Design the sliding plate that shuts a 3 inch slurry valve. It must cut through fibre, cover the seat, and pass through packing to the open air.

Zero is the port's centre, with the plate shut. The plate runs in an 85 × 8 mm passage with a round floor of 42.5 mm radius. On the outlet side are a steel seat face of 63 mm bore and a rubber ring standing 1 mm above it, in a groove reaching 75 mm diameter. On the inlet side, near the floor, two jams will be shaped to match your edge and press the plate onto the seat.

Packing 6.5 mm thick fills a 95 × 19 mm round-ended box around the plate. At the top, 190 mm up, a fork with a 6.1 mm slot takes two M8 bolts, 20 mm apart and 12 mm below the edge.

Loads are 10.3 bar over 70 mm diameter and 9 kN along the plate. We need 1,500 yearly, for stock of pH 5 to 9.

Packing and box leave room for a plate of 82 × 6 mm. In 316 that is enough: as a disc of 35 mm radius under 10.3 bar it bends to about 43 MPa. I cut it from 1/4 inch plate and grind both faces to 6 mm, because the seat and packing run on them.

The tip has a 41 mm radius, so the plate covers the rubber all round. Its inlet side has a 30° bevel, 4 mm deep, which cuts fibre and gives the jams a slope to push on. The seat side has a lead-in 1.5 mm deep, which lifts over the 1 mm of proud rubber. Between them a 0.5 mm land keeps the edge from chipping.

The long edges are half round, so packing can follow them without a corner to leak at. The flat face is still 76 mm wide, just more than the rubber's groove. Two 8.5 mm holes take the fork's bolts.

The model, in FreeCAD:

```python
"""Gate. Flat; the origin is the centre of the tip's arc, which is the port's centre when shut. Up is -x, and the seat is on the +z side."""

from math import radians, tan
import FreeCAD as App
import Part
from FreeCAD import Vector

GATE_R, GATE_T, GATE_L = 41, 6, 190
BEVEL, BEVEL_DEPTH, BEVEL_R = 30, 4, 48.5  # knife edge
LEAD_IN, LEAD_IN_R = 1.5, GATE_R + 0.5  # deeper than the rubber stands proud, so that the edge passes over it
BEVEL_RUN = 1 / tan(radians(BEVEL))
CLIP_HOLES, CLIP_HOLE_Z, CLIP_HOLE = 20, 12, 8.5  # two M8 bolts through clip and gate

face = GATE_T / 2
tip = Part.Arc(Vector(0, GATE_R, -face), Vector(GATE_R, 0, -face), Vector(0, -GATE_R, -face))
sides = Part.makePolygon([
    Vector(0, -GATE_R, -face),
    Vector(-GATE_L, -GATE_R, -face),
    Vector(-GATE_L, GATE_R, -face),
    Vector(0, GATE_R, -face),
])
outline = Part.Wire([tip.toShape()] + sides.Edges)
gate = Part.Face(outline).extrude(Vector(0, 0, GATE_T))

# round edges, for the packing
y = GATE_R - face
section = Part.Wire([
    Part.LineSegment(Vector(-GATE_L, -y, face), Vector(-GATE_L, y, face)).toShape(),
    Part.Arc(Vector(-GATE_L, y, face), Vector(-GATE_L, GATE_R, 0), Vector(-GATE_L, y, -face)).toShape(),
    Part.LineSegment(Vector(-GATE_L, y, -face), Vector(-GATE_L, -y, -face)).toShape(),
    Part.Arc(Vector(-GATE_L, -y, -face), Vector(-GATE_L, -GATE_R, 0), Vector(-GATE_L, -y, face)).toShape(),
])
gate = gate.common(Part.Face(section).extrude(Vector(2 * GATE_L, 0, 0)))

for side, r, depth in ((1, LEAD_IN_R, LEAD_IN), (-1, BEVEL_R, BEVEL_DEPTH)):  # lead-in that spares the rubber, and knife bevel
    x = GATE_R - r
    profile = Part.makePolygon([
        Vector(x, r - (depth + 1) * BEVEL_RUN, side * (face + 1)),
        Vector(x, r + BEVEL_RUN, side * (face + 1)),
        Vector(x, r + BEVEL_RUN, side * (face - depth - 1)),
        Vector(x, r - (depth + 1) * BEVEL_RUN, side * (face + 1)),
    ])
    bevel = Part.Face(profile).revolve(Vector(x, 0, 0), Vector(0, 0, -1), 180)  # the half towards the tip
    gate = gate.cut(bevel)

for y in (-CLIP_HOLES / 2, CLIP_HOLES / 2):
    gate = gate.cut(Part.makeCylinder(CLIP_HOLE / 2, GATE_T + 2, Vector(CLIP_HOLE_Z - GATE_L, y, -face - 1)))

result = gate.removeSplitter()
Part.show(result)
```
